In the tail of a drone's pod, one cross frame ties the upper shell to the lower one and holds up the aft end of the equipment deck. Its aft face stands at y 128 from the aircraft's centre (y aft, z up), where the shells' inner faces lie about 37 mm above and 45 mm below the datum on the centre line; the deck there is 71.6 mm wide and 3 mm thick with its top at z −22, and puts no more than 10 N on the frame in a hard landing. Below runs a belly hatch whose support strip is 60 mm wide, and a motor controller and a 7.4 mm cable at up to z 16.2 must pass through, for 150 aircraft a year.

The loads are small and the shape is flat, so 3 mm aircraft plywood, laser-cut and sealed, does it with no tool. It bonds well to the shells.

The belly hatch decides the form. A full ring would cross it, so the frame is an arch, open at the bottom over 62 mm, which leaves 1 mm on each side of the hatch's strip. Higher up the opening widens to 72 mm. The 5 mm step on each side is the shelf on which the deck's corners rest and are glued.

The opening ends at z 16.9, just above the cable. That leaves a bar about 20 mm deep in the middle under the upper shell, which joins the two legs. The outline is cut to the pod's section at the aft face, the smaller one, because the pod tapers and a laser cuts square edges.

The model, in build123d:

```python
"""Rear frame, drawn flat: x and y are the aircraft's x and z, from its centre; the aft face lies on z = 0, and z points forward."""

import functools
from build123d import *

GLUE = 0.15
SEAM = 0.1
PLY = 3
SIDES = (1, -1)                        # left and right, or upper and lower
ROOT_X, ROOT_LE, ROOT_CHORD = 185, -116, 235
TIP_X, TIP_LE, TIP_CHORD = 1143, 190, 118
CHORD_STEPS = (0, 0, 5, 15, 30, 47, 64, 79, 90, 97, 100)
FOIL = {1: (1.1, 3.0, 4.6, 5.4, 4.8, 3.5, 1.8, 0.5, 0.1), -1: (1.1, 2.4, 3.2, 3.5, 3.4, 2.9, 2.4, 1.7, 0.6)}
POD_ROWS = [
    (0, -364, 274, 15, (-8, 9, 34, 54, 55, 49, 35, 24, 33), (23, 38, 56, 65, 64, 59, 44, 23, 33)),
    (16, -358, 268, 15, (-8, 10, 34, 53, 55, 49, 36, 23, 31), (23, 38, 56, 65, 64, 58, 45, 23, 31)),
    (32, -341, 231, 15, (-7, 10, 33, 51, 52, 48, 37, 21, 16), (23, 37, 54, 63, 62, 57, 47, 25, 16)),
    (48, -314, 203, 14, (-5, 12, 33, 48, 48, 45, 34, 18, 7), (22, 36, 52, 58, 58, 55, 45, 22, 6)),
    (62, -278, 185, 11, (-2, 15, 33, 43, 42, 39, 25, 11, 4), (21, 36, 49, 53, 53, 50, 35, 12, 3)),
    (75, -235, 170, 8, (-1, 14, 28, 34, 34, 29, 15, 6, 2), (16, 30, 40, 42, 42, 37, 20, 6, 2)),
    (90, -191, 154, 4, (0, 9, 20, 25, 24, 18, 9, 4, 1), (9, 16, 23, 26, 26, 20, 9, 4, 1)),
    (108, -161, 138, 2, (2, 8, 15, 17, 16, 11, 6, 3, 1), (5, 9, 13, 14, 14, 11, 6, 3, 1)),
    (132, -137, 121, 0, (3, 7, 12, 13, 12, 9, 5, 2, 1), (3, 6, 8, 9, 9, 7, 5, 3, 1))]
BLEND_END = (166, -122, 238)  # x, leading edge and chord where the blend has become the wing's section
LEDGE = 6
TAIL_HATCH = (48, 88)
REAR_FRAME_Y = 128
REAR_DECK_Z = -22


def fair(points, t):
    """The point at t (0 to 1) on the cubic B-spline over these control points."""
    n = len(points)
    knots = [min(max((i - 3) / (n - 3), 0), 1) for i in range(n + 4)]
    k = min(max(int(t * (n - 3)), 0), n - 4)
    run = list(points[k:k + 4])
    for r in (1, 2, 3):
        for j in range(3, r - 1, -1):
            a = (t - knots[j + k]) / (knots[j + k + 4 - r] - knots[j + k])
            run[j] = tuple(p + (q - p) * a for p, q in zip(run[j - 1], run[j]))
    return run[3]


def row(x, le, te, droop, heights, side):
    """Control points of the upper or lower half of the section at x."""
    return [(x, le + (te - le) * s / 100, z + side * SEAM) for s, z in zip(CHORD_STEPS, (-droop, *(side * h for h in heights), 0))]


def foil_row(x, le, chord, side):
    return row(x, le, le + chord, 0, [h * chord / 100 for h in FOIL[side]], side)


@functools.cache
def pod(u, side):
    """The pod's section at u, which runs from the right wing root (0) to the left one (1)."""
    half = [row(*r[:4], r[4 + (side < 0)], side) for r in POD_ROWS] + [foil_row(*BLEND_END, side), foil_row(ROOT_X, ROOT_LE, ROOT_CHORD, side)]
    return [fair(column, u) for column in zip(*([[(-x, y, z) for x, y, z in r] for r in half[:0:-1]] + half))]


def wing(u, side):
    """The left wing's section at u, from the root (0) to the tip (1)."""
    return foil_row(ROOT_X + (TIP_X - ROOT_X) * u, ROOT_LE + (TIP_LE - ROOT_LE) * u, ROOT_CHORD + (TIP_CHORD - ROOT_CHORD) * u, side)


def span_part(x):
    return (x - ROOT_X) / (TIP_X - ROOT_X)


def on_skin(lines, u, v, side, out):
    """A point that lies `out` outside the skin's inner face; v runs from the leading edge (0) to the trailing edge (1)."""
    at = lambda u, v: Vector(fair(lines(u, side), v))
    normal = (at(u + 1e-4, v) - at(u - 1e-4, v)).cross(at(u, v + 1e-4) - at(u, v - 1e-4)) * side
    flat = lines is wing or not 0 < u < 1
    return at(u, v) + Vector(0 if flat else normal.X, normal.Y, normal.Z).normalized() * out


def curve(lines, u, side, out, first=0.0, last=1.0):
    at = lambda k: on_skin(lines, u, first + (last - first) * k / 24, side, out)
    return Edge.make_spline([at(k) for k in range(25)], [(at(k + 0.01) - at(k - 0.01)) * 50 for k in (0, 24)], parameters=list(range(25)), scale=False)


def stations(lines):
    if lines is wing:
        return [span_part(ROOT_X + 0.3 + (TIP_X - ROOT_X - 0.6) * k / 24) for k in range(25)]
    half = [k / 36 for k in (0, 0.25, 0.6, 1, 1.5, *range(2, 18))]
    return [*half, 0.5, *(1 - u for u in half[::-1])]


def closed(a, b):
    """Two curves that run the same way, joined at both ends."""
    return Wire([a, Edge.make_line(a @ 1, b @ 1), b, Edge.make_line(b @ 0, a @ 0)])


@functools.cache
def room(lines, out=-GLUE, first=0.015, last=0.94):
    """What the two skins enclose, less the bond line: ribs, frames and pads are cut to it."""
    places = stations(pod) if lines is pod else [k / 24 for k in range(25)]
    return Solid.make_loft([closed(*(curve(lines, u, side, out, first, last) for side in SIDES)) for u in places])


def cut_across(lines, plane):
    """The room's outline in this plane, laid flat."""
    return plane.to_local_coords(room(lines).intersect(plane * Face.make_rect(3000, 3000)).faces()[0])


def frame_plane(y):
    return Plane.XZ.offset(-y)


with BuildPart() as frame:
    with BuildSketch():
        add(cut_across(pod, frame_plane(REAR_FRAME_Y)))
        Rectangle(150, 120, mode=Mode.INTERSECT)
        with Locations((0, REAR_DECK_Z - PLY - 0.1)):
            Rectangle(72, 10, align=(Align.CENTER, Align.MIN), mode=Mode.SUBTRACT)
            RectangleRounded(72, 42, 4, align=(Align.CENTER, Align.MIN), mode=Mode.SUBTRACT)
            Rectangle(TAIL_HATCH[0] + 2 * LEDGE + 2, 60, mode=Mode.SUBTRACT)  # it bridges the tail hatch
    extrude(amount=PLY)

result = frame.part
```
